Frame of a small indoor tracked vehicle; 50 a year. Datum: mid-plane, rear axle (y 0, forward positive), floor (z 0); mm.
- Four fixed wheel hubs, 41 across, on side faces at y 0 and 91.5, z 38. Each: 4 mm dowels 6 above and below, M2 screws 12 fore and aft. Worst load 42 N up, 25 outboard.
- Two servos with leads, 22.8 × 12.2, reaching 18.5 inward; centres y 51, z 38; screws 28 apart.
- Tray below z 27.9: M3 screws at x ±16, y −20.5 and 120.5; tabs 24 × 1.8 rise 2.4 inside the walls at both axles.
- Deck at z 63.3: rear body screws (±16, 4), front body M3 (±13, 114.5), strapped battery, clip-on hood.
- Inside: board 30 × 48 under y 8; receiver 19 × 30 taped under y 91, its aerial lead with a plug 3 across passing the deck at (0, 116); wired battery socket 4 × 6.6; front switch 19 × 12.7.
- Tracks leave 58 between them.

Two servos back to back need 37 mm, so a width of 44 leaves 7 mm between them and 7 mm to each track. The hull is PLA, printed on its deck: the open side and all bosses point up.

Walls are 2 mm, too thin for inserts. Pads, 6.5 mm deep with the wall, stand behind the hub screws, which share 42 × 25 / 20 = 52 N, and slope at 45° toward the deck. They run down to the seam and are notched for the tray's tabs, so the tray holds the walls against spreading.

The lower dowel sits in a round 4.2 mm hole and carries the wheel. The upper one has an upright slot 5 mm long, which only stops rotation, so dowel spacing can't bind.

The servo windows are open at the bottom, so that a servo slides up with its lead already inside. The battery socket also arrives wired from below: it rises behind its seat, slides forward onto a ledge and is clamped by one screw.

The part in CadQuery (millimetres):

```python
"""Hull. Open below, and printed on its deck."""

from math import radians, tan
import cadquery as cq

AXLE_Z = 38
WHEELBASE = 91.5
PINION_Y = WHEELBASE / 2
PUSH_FIT = 0.2
SMALL_LEAD_IN = 0.3
HULL_HALF = 22
HULL_REAR, HULL_FRONT = -26.5, 126.5
HULL_L, HULL_Y = HULL_FRONT - HULL_REAR, (HULL_FRONT + HULL_REAR) / 2
SEAM_Z = 27.9
DECK_Z = 63.3
HULL_BEVEL = 3.5
WALL = 2
DECK = 2.4
CEILING_Z = DECK_Z - DECK
COLUMN_D, COLUMN_X, COLUMN_IN = 8.4, 16, 6
COLUMNS = [(s * COLUMN_X, y) for y in (HULL_REAR + COLUMN_IN, HULL_FRONT - COLUMN_IN) for s in (-1, 1)]
PAD_W, PAD_DEPTH, SERVO_PAD_DEPTH = 7.4, 6.5, 9  # bosses behind the hub and servo screws
TAB_L, TAB_T, TAB_H = 24, 1.8, 2.4
TAB_YS = (0, WHEELBASE)
HUB_SCREW_Y = 12
DOWEL_D = 4
DOWEL_AT = 6
DOWEL_FIT = 0.1
DOWEL_SLOT = 5  # the upper dowel's hole is this long
SERVO_L, SERVO_W = 22.8, 12.2
LUG_HOLES = 28
SERVO_OFFSET = (SERVO_L - SERVO_W) / 2
SERVO_Y = PINION_Y + SERVO_OFFSET
WING_SCREW_X, WING_SCREW_Y = 16, 4
HOOD_REAR, HOOD_FRONT = 46.7, 108
BEAD, BEAD_Z, BEAD_HOLD = 0.8, -2.8, 60  # the holding face's angle to the pull
BLOCK_SCREW_X, BLOCK_SCREW_Y = 13, 114.5
AERIAL_Y, AERIAL_HOLE = 116, 4
BOARD_Y = 8
BOARD_HOLES = [(x, y) for y in (-20.5, 20.5) for x in (-11.5, 11.5)]
POST_D, POST_H = 5.6, 5
BATTERY_W = 28
STRAP_W, STRAP_T, STRAP_Y = 10, 1, 69
RCY_W = 4
RCY_L = 6.6
RCY_X, RCY_Y, RCY_Z = WALL + RCY_W / 2 - HULL_HALF, 51, DECK_Z - 9.4
JAW_T, JAW_BOSS, JAW_SLIT, JAW_FLOOR, JAW_LEDGE = 1.8, 7, 0.8, 1.2, 0.8  # clamp for the battery socket
JAW_SCREW_Y, JAW_SCREW_Z = 57.5, 56.3
RCY_ENTRY = RCY_L + 2 * PUSH_FIT  # the socket comes up through the deck this far behind its seat
JAW_LEAD = 1.2  # length of the ramp from the socket's wider way in to its seat
SWITCH_W, SWITCH_L, SWITCH_Z = 12.7, 19, 38
M3_CLEAR = 3.4
M2_CLEAR = 2.4
M3_INSERT, M2_INSERT, INSERT_L = 4, 3, 4
PILOT_22 = 1.75
SIDES = (-1, 1)


def hull_plan(inset=0):
    """The plan of hull and base, with bevelled corners."""
    return (
        cq.Sketch()
        .rect(2 * (HULL_HALF - inset), HULL_L - 2 * inset)
        .vertices()
        .chamfer(HULL_BEVEL - inset * 0.6)
        .reset()
    )


def bore(diameter, depth, lead=SMALL_LEAD_IN):
    """A hole down from z = 0 with a lead-in."""
    return (
        cq.Workplane("XZ")
        .polyline([(0, 0), (diameter / 2 + lead, 0), (diameter / 2, -lead), (diameter / 2, -depth), (0, -depth)])
        .close()
        .revolve(360, (0, 0, 0), (0, 1, 0))
    )


def placed(tool, places):
    """Copies of a tool, one at each place."""
    return cq.Workplane("XY").newObject([tool.val().moved(place) for place in places])


def on_side(side, x, y, z):
    """A place on the left (-1) or right (1), with Z pointing outward and Y up."""
    return cq.Location(cq.Plane(origin=(side * x, y, z), xDir=(0, side, 0), normal=(side, 0, 0)))


def on_deck(x, y):
    return cq.Location((x, y, DECK_Z))


def facing_down(x, y, z):
    return cq.Location((x, y, z), (0, 180, 0))


def level(z):
    """A horizontal workplane at height z."""
    return cq.Workplane("XY", origin=(0, 0, z))


HUB_SCREW_YS = [axle + s * HUB_SCREW_Y for axle in (0, WHEELBASE) for s in SIDES]
SERVO_SCREW_YS = [SERVO_Y + s * LUG_HOLES / 2 for s in SIDES]
BLOCK_SCREWS = [(s * BLOCK_SCREW_X, BLOCK_SCREW_Y) for s in SIDES]
WING_SCREWS = [(s * WING_SCREW_X, WING_SCREW_Y) for s in SIDES]
BOARD_SCREWS = [(x, BOARD_Y + y) for x, y in BOARD_HOLES]

pad_z = AXLE_Z + PAD_W / 2
hull = cq.Workplane("XY", origin=(0, HULL_Y, SEAM_Z)).placeSketch(hull_plan()).extrude(DECK_Z - SEAM_Z)
hull = hull.cut(
    cq.Workplane("YZ")
    .polyline([(HULL_REAR, DECK_Z - HULL_BEVEL), (HULL_REAR + HULL_BEVEL, DECK_Z), (HULL_REAR, DECK_Z)])
    .close()
    .extrude(HULL_HALF, both=True)
)

# the room inside
room = (
    cq.Workplane("XY", origin=(0, HULL_Y, SEAM_Z))
    .placeSketch(hull_plan(WALL))
    .extrude(CEILING_Z - SEAM_Z)
    .faces(">Z")
    .edges("<Y")
    .chamfer(WALL)
)
hull = hull.cut(room)

# columns for the base, bosses for the front block, posts for the board
hull = (
    hull.union(level(SEAM_Z).pushPoints(COLUMNS).circle(COLUMN_D / 2).extrude(CEILING_Z - SEAM_Z))
    .union(level(CEILING_Z).pushPoints(BLOCK_SCREWS).circle(COLUMN_D / 2).extrude(-POST_H))
    .union(level(CEILING_Z).pushPoints(BOARD_SCREWS).circle(POST_D / 2).extrude(-POST_H))
)

# pads behind the hub and servo screws, sloped toward the deck
for side in SIDES:
    for ys, depth in ((HUB_SCREW_YS, PAD_DEPTH), (SERVO_SCREW_YS, SERVO_PAD_DEPTH)):
        pad = [(side * (HULL_HALF - x), pad_z + z) for x, z in ((depth, -PAD_W), (0, -PAD_W), (0, depth), (depth, 0))]
        for y in ys:
            hull = hull.union(
                cq.Workplane("XZ", origin=(0, y, 0)).polyline(pad).close().extrude(PAD_W / 2, both=True)
            )

# the hubs' pads run on to the seam, notched for the ends of the base's tabs: the base ties the walls together against the wheels' load
pad_x = HULL_HALF - (WALL + PAD_DEPTH) / 2
notch_t = TAB_T + 2 * PUSH_FIT
notch_x = HULL_HALF - WALL - notch_t / 2
hull = hull.union(
    level(SEAM_Z)
    .pushPoints([(s * pad_x, y) for s in SIDES for y in HUB_SCREW_YS])
    .rect(PAD_DEPTH - WALL, PAD_W)
    .extrude(pad_z - PAD_W - SEAM_Z)
).cut(
    level(SEAM_Z)
    .pushPoints([(s * notch_x, y) for s in SIDES for y in TAB_YS])
    .rect(notch_t, TAB_L + 2 * PUSH_FIT)
    .extrude(TAB_H + PUSH_FIT)
)

# for each hub a hole that locates its lower dowel, an upright slot that clocks the upper one, and holes for the inserts
dowel_hole = DOWEL_D + 2 * DOWEL_FIT
lower_dowels = [on_side(s, HULL_HALF, y, AXLE_Z - DOWEL_AT) for s in SIDES for y in (0, WHEELBASE)]
upper_dowels = [on_side(s, HULL_HALF, y, AXLE_Z + DOWEL_AT) for s in SIDES for y in (0, WHEELBASE)]
slot = cq.Workplane("XY").slot2D(DOWEL_SLOT, dowel_hole, 90).extrude(-WALL)
slot_lead = (
    level(-SMALL_LEAD_IN)
    .slot2D(DOWEL_SLOT + 2 * SMALL_LEAD_IN, dowel_hole + 2 * SMALL_LEAD_IN, 90)
    .extrude(1)
    .faces("<Z")
    .edges()
    .chamfer(SMALL_LEAD_IN)
)
hull = (
    hull.cut(placed(bore(dowel_hole, WALL), lower_dowels))
    .cut(placed(slot, upper_dowels))
    .cut(placed(slot_lead, upper_dowels))
    .cut(placed(bore(M2_INSERT, PAD_DEPTH), [on_side(s, HULL_HALF, y, AXLE_Z) for s in SIDES for y in HUB_SCREW_YS]))
)

# windows and screw holes for two micro servos
hull = hull.cut(
    cq.Workplane("XY", origin=(0, SERVO_Y, AXLE_Z + SERVO_W / 2 + PUSH_FIT))
    .rect(2 * HULL_HALF, SERVO_L + 2 * PUSH_FIT)
    .extrude(-AXLE_Z)
).cut(
    placed(bore(PILOT_22, SERVO_PAD_DEPTH), [on_side(s, HULL_HALF, y, AXLE_Z) for s in SIDES for y in SERVO_SCREW_YS])
)

# grooves for the hood's beads, each backed by a fillet under the deck
deep = BEAD + 0.1
hood_l = HOOD_FRONT - HOOD_REAR + 2 * PUSH_FIT
for side in SIDES:
    backing = [(side * (HULL_HALF - WALL - x), CEILING_Z - z) for x, z in ((0, 0), (WALL, 0), (0, WALL))]
    groove = [
        (side * (HULL_HALF - x), DECK_Z + BEAD_Z + z)
        for x, z in ((0, -0.5 - deep), (deep, -0.5), (deep, 0.5), (0, 0.5 + deep / tan(radians(BEAD_HOLD))))
    ]
    hood_end = cq.Workplane("XZ", origin=(0, HOOD_FRONT + PUSH_FIT, 0))
    hull = hull.union(hood_end.polyline(backing).close().extrude(hood_l))
    hood_end = cq.Workplane("XZ", origin=(0, HOOD_FRONT + PUSH_FIT, 0))
    hull = hull.cut(hood_end.polyline(groove).close().extrude(hood_l))

# slit clamp for the battery socket: the wired socket comes up behind its seat and slides forward onto a ledge
wall_x, jaw_x, floor_z = RCY_X - RCY_W / 2, RCY_X + RCY_W / 2, RCY_Z - JAW_FLOOR
stop_y, end_y = RCY_Y + RCY_L / 2, JAW_SCREW_Y + POST_D / 2
root_y = stop_y - RCY_L - RCY_ENTRY - PUSH_FIT
entry_x, boss_x = jaw_x + 2 * PUSH_FIT, jaw_x + JAW_BOSS
back = [
    (entry_x + JAW_T, root_y),
    (entry_x + JAW_T, stop_y - boss_x + entry_x + JAW_T),
    (boss_x, stop_y),
    (boss_x, end_y),
]
clamp = [(wall_x, root_y - WALL), (entry_x + JAW_T, root_y - WALL), *back[1:], (wall_x, end_y)]
way = [
    (wall_x, root_y),
    (entry_x, root_y),
    (entry_x, stop_y - RCY_L),
    (jaw_x, stop_y - RCY_L + JAW_LEAD),
    (jaw_x, end_y),
    *back[::-1],
    *[(x + JAW_SLIT, y - JAW_SLIT / 2 * (y > root_y)) for x, y in back[:-1]],
    (boss_x + JAW_SLIT, end_y + JAW_SLIT),
    (jaw_x - JAW_SLIT, end_y + JAW_SLIT),
    (jaw_x - JAW_SLIT, stop_y),
    (wall_x + JAW_LEDGE, stop_y),
    (wall_x + JAW_LEDGE, stop_y - RCY_L),
    (wall_x, stop_y - RCY_L),
]
jaw_screw = [on_side(-1, HULL_HALF, JAW_SCREW_Y, JAW_SCREW_Z)]
hull = (
    hull.union(level(floor_z).polyline(clamp).close().extrude(CEILING_Z - floor_z))
    .cut(level(floor_z).polyline(way).close().extrude(DECK_Z - floor_z))
    .cut(level(RCY_Z).center(RCY_X, RCY_Y).rect(RCY_W, RCY_L).extrude(DECK_Z - RCY_Z))
    .cut(placed(bore(M2_CLEAR, WALL + RCY_W), jaw_screw))
    .cut(placed(bore(PILOT_22, WALL + RCY_W + JAW_BOSS), jaw_screw))
)

# holes in the deck
hull = (
    hull.cut(placed(bore(M3_INSERT, DECK + POST_H), [on_deck(x, y) for x, y in BLOCK_SCREWS]))
    .cut(placed(bore(M3_CLEAR, DECK), [on_deck(x, y) for x, y in WING_SCREWS]))
    .cut(placed(bore(AERIAL_HOLE, DECK), [on_deck(0, AERIAL_Y)]))
    .cut(
        level(DECK_Z)
        .pushPoints([(s * (BATTERY_W + STRAP_T) / 2, STRAP_Y) for s in SIDES])
        .rect(STRAP_T + 1, STRAP_W + 1)
        .extrude(-DECK)
    )
)

# holes from below
hull = hull.cut(
    placed(bore(M3_INSERT, 2 * INSERT_L), [facing_down(x, y, SEAM_Z) for x, y in COLUMNS])
).cut(
    placed(bore(PILOT_22, POST_H + 0.8), [facing_down(x, y, CEILING_Z - POST_H) for x, y in BOARD_SCREWS])
)

# window for the rocker switch
hull = hull.cut(
    cq.Workplane("XY", origin=(0, HULL_FRONT, SWITCH_Z + (SWITCH_W + PUSH_FIT) / 2))
    .rect(SWITCH_L + PUSH_FIT, 2 * WALL)
    .extrude(-SWITCH_Z)
)

result = hull
```
